A grapple with its rotator hangs from an excavator's link by a single pin.
1. The link is a fork, 82 mm over its cheeks, with 22 mm holes.
2. Between the cheeks hangs the rotator's eye, 57 mm over the collars of its two bronze bushes. The bushes have a 22 mm bore and are 20 mm long.
3. The grab and its load weigh 615 kg. Count double for jerks: 12 kN.
4. It swings 25 degrees each way all day, greased, but in dust and rain.
5. Tightening mustn't clamp the fork; leave 1 mm of end play.
6. Dealers take it out with ordinary spanners whenever they change attachments.

We need 100 a year, and have a lathe but no forge.

Bending comes first. Each side carries 6 kN, over 16 mm between the middle of a cheek and the middle of a bush: 6,000 × 16.3 / 1,028 = 95 MPa. That is easy for 42CrMo4. I choose this steel because the journal can be hardened and ground, so that the bronze wears and not the pin.

It is turned from hexagon bar. The bar's own flats become a 30 mm head for a spanner, which saves forging or welding one.

The shank is 83 mm long under the head, 1 mm more than the fork, and ground to 21.88 mm for a running fit. It ends in a shoulder and an M18 × 1.5 thread, 25 mm long with its relief. Washer and lock nut tighten against that shoulder and can't squeeze the cheeks.

That also leaves the pin free to turn with the eye, and then it wears itself and the link's ungreased holes instead of the bronze. The pin can't prevent this alone, so I ask the link's designer for a keeper, which must be in place before the pin goes into use: a steel block 8 mm square and 30 mm long, welded to the cheek above the head, 0.5 mm from its upper flat. The head's corners stand out 2.3 mm beyond its flats, so they can't pass it.

A rounded undercut beneath the head and a rounded relief behind the thread give the grinding wheel and the threading tool room to run out, without sharp notches.

The part in build123d (millimetres):

```python
"""Suspension pin. A keeper on the carrier's link must hold it still in the fork, whose cheeks fill the room beside the rotator's eye."""

from math import radians, sqrt, tan
from build123d import *

EDGE = 0.5
PIN_D, PIN_PLAY = 22, 0.12  # a bush closes by 0.04 as it is pressed in
HEAD_AF, HEAD_HEIGHT = 30, 12.5
PIN_THREAD, FINE_PITCH, PIN_END = 18, 1.5, 25  # M18 x 1.5
RELIEF_WIDTH, RELIEF_DEPTH = 2.5, 1.15  # at the end of each fine thread
UNDERCUT_R = 0.6  # under the head and in the thread relief
END_FLOAT = 1  # of the pin in the fork; its nut is tightened on its shoulder
CARRIER_FORK = 82  # over the cheeks of the carrier's link
SUSPENSION_PIN_SHANK = CARRIER_FORK + END_FLOAT


def section(*points):
    """A half section (radius, z), to revolve about Z."""
    with BuildSketch(Plane.XZ) as sketch:
        Polygon(*points, align=None)
    return sketch.sketch


def relief_section(thread, middle):
    """A thread's relief, with round corners."""
    with BuildSketch(Plane.XZ) as sketch, Locations((thread / 2, middle)):
        RectangleRounded(2 * RELIEF_DEPTH, RELIEF_WIDTH, UNDERCUT_R)
    return sketch.sketch


def hexagon(across_flats, z0, z1, both=False):
    """A hexagon with its corners turned off at 30 degrees, at the top or at both ends."""
    flat, corner = across_flats / 2 - EDGE, across_flats / sqrt(3) + EDGE
    drop = (corner - flat) * tan(radians(30))
    foot = [(flat, z0), (corner, z0 + drop)] if both else [(corner, z0)]
    with BuildPart() as head:
        with BuildSketch(Plane.XY.offset(z0)):
            RegularPolygon(across_flats / 2, 6, major_radius=False)
        extrude(amount=z1 - z0)
        revolve(section((0, z0), *foot, (corner, z1 - drop), (flat, z1), (0, z1)), Axis.Z, mode=Mode.INTERSECT)
    return head.part


shank = SUSPENSION_PIN_SHANK

r, t, tip = (PIN_D - PIN_PLAY) / 2, PIN_THREAD / 2, -shank - PIN_END
head = hexagon(HEAD_AF, 0, HEAD_HEIGHT)
with BuildPart() as pin:
    add(head)
    revolve(section((0, 0), (0, tip), (t - FINE_PITCH, tip), (t, tip + FINE_PITCH), (t, -shank), (r - EDGE, -shank), (r, EDGE - shank), (r, 0)), Axis.Z)
    revolve(relief_section(PIN_THREAD, -shank - RELIEF_WIDTH / 2), Axis.Z, mode=Mode.SUBTRACT)
    with Locations((0, 0, -UNDERCUT_R)):
        Torus(r, UNDERCUT_R, mode=Mode.SUBTRACT)

result = pin.part
```
